Design the piece that turns the corner from a robot's elbow joint to its forearm.

Datum is the centre of the joint's face, with z out of the bend toward the joint and x along the forearm. The joint has a 112 mm spigot 3 mm long, twelve M5 screws on a 132 circle from 15°, entering 9 mm, and a 6 mm pin on a 130 circle at 97.5°, pressed in 7 mm. Angles count from x.

The forearm's face is square to this one, centred at x 115, z −104. It has the same spigot size, twelve M5 screws on a 136 circle from 0°, entering 9 mm, and a 4 mm pin on a 122 circle at 97.5°, pressed in 5 mm. Angles count from the side away from the joint, toward y.

Both neighbours are 150 mm across. Four leads run through in an 80 mm bend. Worst moment is 850 N m. People work beside it; IP54. 400 a year.

Two faces at a right angle, a smooth skin and a passage for leads make this a cored sand casting in A356.

The outside is a round bar of 149.5 mm, just under its neighbours, swept round a 100 mm radius. Between these two faces that leaves straight runs of only 4 and 15 mm, so the corner is about as gentle as it can be.

The wall is 6 mm. The full 850 N m would give 850 000 × 74.75 / 6.98 million = 9 MPa in a straight tube. This one is nearly all bend, and a thin bend flattens under load. With 6 × 100 / 71.75² = 0.117, the piping handbooks' factor is 1.95 / 0.117^(2/3) = 8.2, so the stress may reach 74 MPa before the flanges' help is counted. The casting is therefore heat-treated to T6, which yields at about 165 MPa and so holds twice over.

Each end thickens to a 17 mm flange. The M5 threads are 10.5 mm deep and stay blind, which keeps water out. Openings of 106 mm hold the core and pass the leads. Both faces are machined with a 112 mm bore, 4 mm deep, so the spigots centre without bottoming.

The model, in build123d:

```python
"""Elbow bend."""

import math
from types import SimpleNamespace
from typing import NamedTuple
from build123d import *

FOREARM_REACH = 716  # J3 to J4
WRIST_OFFSET = 166  # J5 beside J1
PITCH = {2.5: 0.45, 3: 0.5, 4: 0.7, 5: 0.8, 6: 1, 8: 1.25, 10: 1.5, 12: 1, 23: 1}  # M12 and M23 are the fine threads of panel parts
DRILL_POINT = 140
EDGE = 0.5  # lead-in chamfer
EDGE_BREAK = 0.3  # where a faced end meets a casting's skin
PILOT_LENGTH = 3
ROUND, CAST_RADIUS = "round", 2.2  # marks an inside corner of a casting in its outline
BOLTS, FIRST_BOLT = 12, 15  # screws on every face that carries a link; the first one's angle where an output flange is bolted on
DOWEL_ANGLE = 97.5
SEAM = 0.8  # turning gap
NECK_STEP = 0.25  # a neck's radius under its barrel's
CAP_SHEET = 4
CUP_FLOOR = 10
SNAP_PLAY, SNAP_LAND = 0.1, 1.2  # in and over the snap ring's groove
BOARD = 1.6
SPACER = 6
READER_ROOM = 7
ARM_BOARDS = SimpleNamespace(
    name="Arm", d=118, drive_hole=24, encoder_hole=40, encoder_flat=47.5, pillar_circle=104, motor_track=38.7, output_track=28.8,
    power_pitch=7.2, power_axis=4.2, power_length=31, neck_power=(50, 0), tube_power=(-44, 17), power_loop=(-14, 36),
    bus_in=(20, 13), bus_out=(21, 22), tube_control=(6, 19), neck_control=(32, 14), control_plug=9.8,
    phase_pitch=8, motor_plug=(26, 9, 12), motor_plug_at=52.5, bridge_pitch=25, bridge_row=-26)
WRIST_BOARDS = SimpleNamespace(
    name="Wrist", d=86, drive_hole=15, encoder_hole=25, encoder_flat=33.5, pillar_circle=76, motor_track=28.8, output_track=18.4,
    power_pitch=5, power_axis=2.6, power_length=22, neck_power=(38, 0), tube_power=(-31, 10), power_loop=(-14, 20),
    bus_in=(18, 11), bus_out=(19, 20), tube_control=(21.5, -10.5), neck_control=(33, -10.5), control_plug=8.1,
    phase_pitch=3.5, motor_plug=(13, 6.5, 9), motor_plug_at=37, bridge_pitch=14.5, bridge_row=-22)


class Dowel(NamedTuple):
    d: float
    length: float
    circle: float
    depth: float  # in the piece that it is pressed into

    @property
    def pin(self):
        """As a diamond pin: diameter and length, of the whole and of its shank."""
        return self.d, self.length, self.d, self.depth


class Size(SimpleNamespace):
    """One size of joint. Z runs from the turning seam to the cap, X points along the neck."""

    __hash__ = object.__hash__

    def __init__(self, **sizes):
        super().__init__(**sizes)
        self.r, self.bore = self.d / 2, self.d - 2 * self.wall
        self.z_spline = self.flange_t + self.race_h
        self.z_adapter = self.z_spline + self.spline_h
        self.z_cup = self.z_adapter + self.adapter_t
        self.z_spigot = self.z_cup + self.cup_pilot_h
        self.z_web = self.z_cup + self.cup_flange_t
        self.z_web_top = self.z_web + self.web_t
        self.web_dowel_depth = (self.web_dowel[1] - self.cup_flange_t) / 2
        self.z_cam = self.z_spline + 0.5
        self.z_shaft = self.z_adapter - 1
        self.z_lip = self.z_adapter + self.seal[2]
        self.z_front = self.z_lip + self.lip_t
        self.z_rotor = self.z_front + self.front[2]
        self.z_boss = self.z_rotor + self.snap_ring[2] + SNAP_PLAY + SNAP_LAND
        self.z_stator = self.z_spigot + 1.5
        self.z_stack = self.z_stator + self.winding
        self.z_stack_top = self.z_stack + self.stack
        self.z_rear = self.z_stack_top + self.winding + 1.5
        self.z_steady = self.z_rear - 2.5 - self.steady[2]
        self.z_seat = self.z_steady - self.seat_gap
        self.z_brake = self.z_rear + CUP_FLOOR
        self.z_rings = self.z_brake + self.brake_h
        self.z_reader = self.z_rings + READER_ROOM
        self.z_drive = self.z_reader + BOARD + SPACER
        self.z_cap = self.length + SEAM
        self.z_top = self.z_cap + CAP_SHEET


LARGE = Size(
    name="Large", d=190, length=221, neck_at=112, neck=113, crotch=13, cap_d=158, cap_circle=173, cap_screw=3,
    stock=3.2, wall=7, skirt=182, neck_t=20, web_t=11, boss_d=11, lane=78, x_ring=2.62, tie_rise=22, tie_lead=4,
    screw=6, pilot=140, neck_pilot=140, dowel=Dowel(8, 24, 166, 9), link_circle=174, link_screw=6,
    gear="size 45, 160:1, hat type in slim rings to order", ratio=160, rated=819, peak=1147, gear_grams=(310, 2280, 1810, 980, 1220), gear_d=180, gear_circle=168, gear_bolt=60, gear_pilot=152,
    flange_t=8.5, flange_screw=(3, 16), race_h=37.5, race_split=148, spline_d=147, spline_h=19, spline_circle=134, spline_screw=35, spline_dowel=(8, 28, 6), pitch_d=114,
    o_ring=(119, 2), cam_bore=46, cam_circle=62, cam_screw=(3, 22), seal=(70, 78, 5), lip_t=2, shoulder=58,
    tube=(30, 26), tube_seal=(30, 40, 4), shaft_bore=35, front=(55, 72, 9), rear=(45, 58, 7), steady=(30, 37, 4), bearings=(6811, 6809, 6706), washer=(0.7, 4, 80),
    rotor_seat=50, seat_gap=14, flats=41.5, ring_seat=41, adapter_t=10, cup_pilot=148, cup_pilot_h=2, cup_d=140, cup_flange_t=6, first_ear=0, notch_swing=3.5,
    web_circle=160, web_screw=(8, 30), cup_ears=(2, 8), web_dowel=(8, 22), snap_ring=(73.8, 2.8, 2), key_screw=(3, 5), lead=5, bow=8, flange_metal="steel C45",
    stator_d=132, stator_bore=86, stack=52, winding=11, motor="2.3 kW 7 N m", motor_grams=(4000, 1300), phase_d=5, phase_at=52.5, motor_slot_at=52.5,
    brake_d=96, brake_h=21, brake_circle=86, brake_screw=(4, 30), brake="8 N m, 24 V 12 W", brake_grams=(950, 110), boards=ARM_BOARDS)
MEDIUM = Size(
    name="Medium", d=150, length=175, neck_at=93, neck=85, crotch=9, cap_d=122, cap_circle=135, cap_screw=3,
    stock=2.8, wall=5, skirt=143, neck_t=18, web_t=8, boss_d=10, lane=65.5, x_ring=1.78, tie_rise=22, tie_lead=4,
    screw=5, pilot=112, neck_pilot=90, dowel=Dowel(6, 20, 130, 7), link_circle=108, link_screw=6,
    gear="SHG-32-160-2SH", ratio=160, rated=281, peak=484, gear_grams=(190, 1020, 1150, 430, 310), gear_d=142, gear_circle=132, gear_bolt=45, gear_pilot=112,
    flange_t=8, flange_screw=(3, 16), race_h=28, race_split=119, spline_d=110, spline_h=14, spline_circle=100, spline_screw=30, spline_dowel=(6, 22, 4), pitch_d=82,
    o_ring=(86, 2), cam_bore=36, cam_circle=47, cam_screw=(3, 16), seal=(55, 63, 5), lip_t=2, shoulder=43,
    tube=(25, 21), tube_seal=(25, 33, 4), shaft_bore=27.5, front=(40, 52, 7), rear=(35, 47, 7), steady=(25, 32, 4), bearings=(6808, 6807, 6705), washer=(0.5, 4, 60),
    rotor_seat=38, seat_gap=9, flats=32, ring_seat=31.5, adapter_t=9, cup_pilot=114, cup_pilot_h=2, cup_d=118, cup_flange_t=5, first_ear=-6, notch_swing=3.5,
    web_circle=130, web_screw=(5, 25), cup_ears=(2, 8), web_dowel=(6, 18), snap_ring=(53.5, 2.3, 1.5), key_screw=(2.5, 4), lead=2.6, bow=6, flange_metal="aluminium 7075-T6",
    stator_d=112, stator_bore=70, stack=20, winding=8, motor="1 kW 3.2 N m", motor_grams=(1250, 340), phase_d=3.2, phase_at=50.5, motor_slot_at=48.5,
    brake_d=96, brake_h=18, brake_circle=86, brake_screw=(4, 25), brake="4 N m, 24 V 10 W", brake_grams=(800, 90), boards=ARM_BOARDS)
SMALL = Size(
    name="Small", d=115, length=135, neck_at=74, neck=64, crotch=3, cap_d=90, cap_circle=101, cap_screw=2.5,
    stock=2.4, wall=4.5, skirt=110.8, neck_t=15, web_t=7, boss_d=9, lane=48, x_ring=1.5, tie_rise=16, tie_lead=2.6,
    screw=4, pilot=72, neck_pilot=72, dowel=Dowel(4, 18, 100, 5), link_circle=82, link_screw=4,
    gear="SHG-25-100-2SH", ratio=100, rated=87, peak=204, gear_grams=(90, 470, 530, 200, 150), gear_d=110, gear_circle=102, gear_bolt=40, gear_pilot=88,
    flange_t=7.5, flange_screw=(3, 16), race_h=23.5, race_split=91, spline_d=85, spline_h=10, spline_circle=77, spline_screw=25, spline_dowel=(4, 16, 3), pitch_d=62,
    o_ring=(65, 1.5), cam_bore=29, cam_circle=36, cam_screw=(3, 12), seal=(42, 52, 4), lip_t=1.5, shoulder=32,
    tube=(17, 14), tube_seal=(17, 25, 4), shaft_bore=19.5, front=(30, 42, 7), rear=(25, 37, 7), steady=(17, 23, 4), bearings=(6806, 6805, 6703), washer=(0.4, 3, 20),
    rotor_seat=28, seat_gap=7, flats=22.6, ring_seat=22.4, adapter_t=7, cup_pilot=86.5, cup_pilot_h=2, cup_d=89, cup_flange_t=4.5, first_ear=-6, notch_swing=5.5,
    web_circle=97, web_screw=(4, 20), cup_ears=(2, 8, 11), web_dowel=(5, 12), snap_ring=(43.2, 2.3, 1.5), key_screw=(2.5, 4), lead=2.6, bow=2.7, flange_metal="aluminium 7075-T6",
    stator_d=84, stator_bore=52, stack=14, winding=6, motor="0.38 kW 1.2 N m", motor_grams=(470, 130), phase_d=1.8, phase_at=37, motor_slot_at=36.5,
    brake_d=66, brake_h=13, brake_circle=58, brake_screw=(3, 20), brake="1.5 N m, 24 V 6 W", brake_grams=(270, 35), boards=WRIST_BOARDS)
BEND_RADIUS, BEND_RUN = 100, 115  # elbow bend: J3 to the forearm's root face
BEND_R = MEDIUM.r - NECK_STEP
BEND_RISE = LARGE.neck + LARGE.neck_at - MEDIUM.neck_at - (WRIST_OFFSET - SMALL.neck_at - SMALL.neck)
BEND_WALL, BEND_FLANGE = 6, 17
FOREARM = SimpleNamespace(
    length=FOREARM_REACH - BEND_RUN - SMALL.neck, root=(60.7, 11), waist=(53.2, 405), flare=(54.2, 470), band=(57.25, 527),
    pads=(122, 395), pad_side=-1, collar_d=150, collar_rim=13, collar_h=32,
    wall=4.5, flange_t=7, pilot=112, circle=136, screw=(5, 16), dowel=Dowel(4, 10, 122, 5),
    top=SMALL, top_t=11, top_screw=(4, 18), top_dowel=SMALL.dowel._replace(length=10), pad_wall=8.2, pad_depth=4.5)


class Holes(NamedTuple):
    """Like holes in one face, whose normal points out of the metal."""

    name: str
    kind: str  # drill, tap, ream or spot
    d: float
    depth: float
    face: Plane
    spots: list
    through: bool = False
    seat: tuple = ()  # counterbore: diameter, depth
    sink: float = 0  # countersink's diameter


def polar(radius, angle):
    return radius * math.cos(math.radians(angle)), radius * math.sin(math.radians(angle))


def circle_of(diameter, count, first=0):
    return [polar(diameter / 2, first + 360 * k / count) for k in range(count)]


def top_at(z):
    return Plane.XY.offset(z)


def chamfered(outline):
    """The corners (r, z) of an outline; a third number chamfers that corner."""
    corners = []
    for k, (r, z, *size) in enumerate(outline):
        size = [] if size == [ROUND] else size
        for other in (outline[k - 1], outline[(k + 1) % len(outline)]) if size else ():
            share = size[0] / math.dist((r, z), other[:2])
            corners.append((r + (other[0] - r) * share, z + (other[1] - z) * share))
        corners += [] if size else [(r, z)]
    return corners


def half_section(outline):
    with BuildSketch(Plane.XZ, mode=Mode.PRIVATE) as section:
        Polygon(*chamfered(outline), align=None)
        for corner in (point[:2] for point in outline if point[-1] is ROUND):
            fillet(section.vertices().sort_by_distance(corner)[0], CAST_RADIUS)
    return section.sketch


def pilot_drill(holes):
    """Diameter and full depth of the drill that goes before the tap or reamer."""
    if holes.kind == "tap":
        return round(round((holes.d - PITCH[holes.d]) / 0.05) * 0.05, 2), holes.depth + 2 * PITCH[holes.d]
    return (holes.d - 0.2, holes.depth + 0.55) if holes.kind == "ream" else (holes.d, holes.depth)


def hole_outline(holes):
    r, (core, drilled), above = holes.d / 2, pilot_drill(holes), CAST_RADIUS if holes.kind == "spot" else 1
    if holes.seat:
        mouth = [(holes.seat[0] / 2, above), (holes.seat[0] / 2, -holes.seat[1]), (r, -holes.seat[1])]
    else:
        mouth = [(holes.sink / 2, above), (holes.sink / 2, 0), (r, r - holes.sink / 2)] if holes.sink else [(r, above)]
    if holes.through or holes.kind == "spot":
        return [(0, above), *mouth, (r, -holes.depth), (0, -holes.depth)]
    point = core / 2 / math.tan(math.radians(DRILL_POINT / 2))
    step = [] if holes.kind == "drill" else [(core / 2, -holes.depth), (core / 2, -drilled)]
    return [(0, above), *mouth, (r, -holes.depth), *step, (0, -drilled - point)]


def drilled(patterns):
    """The metal that these holes take away."""
    cuts = []
    for holes in patterns:
        cutter = Solid.revolve(half_section(hole_outline(holes)).face(), 360, Axis.Z)
        cuts += [holes.face.location * Pos(x, y) * cutter for x, y in holes.spots]
    return cuts


def turned(outline, patterns=()):
    """A piece of one half section, with its holes."""
    with BuildPart() as piece:
        revolve(half_section(outline), Axis.Z)
        if patterns:
            add(drilled(patterns), mode=Mode.SUBTRACT)
    return piece.part


def thread_depth(d, engaged):
    return math.ceil(2 * (engaged + 1.6 * PITCH[d])) / 2


def reamed(name, d, depth, face, spots, through=False):
    return Holes(name, "ream", d, depth, face, spots, through, sink=d + 0.6)


def dowel_spot(dowel):
    return [polar(dowel.circle / 2, DOWEL_ANGLE)]


def dowel_hole(face, dowel):
    return reamed("dowel hole", dowel.d, dowel.depth, face, dowel_spot(dowel))


def gear_bolt_threads(s, face):
    """What an output flange is bolted to."""
    depth = thread_depth(s.screw, s.gear_bolt - s.z_spline)
    return [Holes("gear bolt threads", "tap", s.screw, depth, face, circle_of(s.gear_circle, BOLTS, FIRST_BOLT)), dowel_hole(face, s.dowel)]


def pilot_bore(d, depth):
    """The recess that takes a spigot, below a face at z = 0."""
    return [(0, 1), (d / 2 + EDGE, 1), (d / 2 + EDGE, 0), (d / 2, -EDGE), (d / 2, -depth), (0, -depth)]


def edge_break(r):
    """What comes off the outer edge of a round face at z = 0."""
    return [(r - EDGE_BREAK - 1, 1), (r + 1, 1), (r + 1, -EDGE_BREAK - 1)]


BEND_FACE = Plane((BEND_RUN, 0, -BEND_RISE), x_dir=(0, 0, -1), z_dir=(1, 0, 0))


def bend_tube(radius, before=0.0, after=0.0):
    """A round bar along the bend's middle line, from face to face; before and after lengthen it past them."""
    with BuildPart() as tube:
        with BuildLine(Plane.XZ):
            FilletPolyline((0, before), (0, -BEND_RISE), (BEND_RUN + after, -BEND_RISE), radius=BEND_RADIUS)
        with BuildSketch(top_at(before)):
            Circle(radius)
        sweep()
    return tube.part


def bend_room(past=1.0):
    """The inside, with a flange at each end."""
    with BuildPart() as room:
        add(bend_tube(BEND_R - BEND_WALL))
        for face in (Plane.XY, BEND_FACE):
            with BuildSketch(face.offset(-BEND_FLANGE)):
                Circle(MEDIUM.r + 5)
            extrude(amount=BEND_FLANGE + 1, mode=Mode.SUBTRACT)
        fillet(room.faces().filter_by(GeomType.PLANE).edges(), CAST_RADIUS)
        for face, pilot in ((Plane.XY, MEDIUM.pilot), (BEND_FACE, FOREARM.pilot)):
            with BuildSketch(face.offset(past)):
                Circle(pilot / 2 - 3)
            extrude(amount=-past - BEND_FLANGE - 1)
    return room.part


def bend_holes():
    d, length = FOREARM.screw
    return dict(
        joint=gear_bolt_threads(MEDIUM, Plane.XY),
        forearm=[Holes("flange screw threads", "tap", d, thread_depth(d, length - FOREARM.flange_t), BEND_FACE, circle_of(FOREARM.circle, BOLTS)), dowel_hole(BEND_FACE, FOREARM.dowel)])


with BuildPart() as bend:
    add(bend_tube(BEND_R))
    add(bend_room(), mode=Mode.SUBTRACT)
    for face, pilot in ((Plane.XY, MEDIUM.pilot), (BEND_FACE, FOREARM.pilot)):
        with Locations(face):
            add(turned(pilot_bore(pilot, PILOT_LENGTH + 1)), mode=Mode.SUBTRACT)
            add(turned(edge_break(BEND_R)), mode=Mode.SUBTRACT)
    add(drilled(sum(bend_holes().values(), [])), mode=Mode.SUBTRACT)

result = bend.part
```
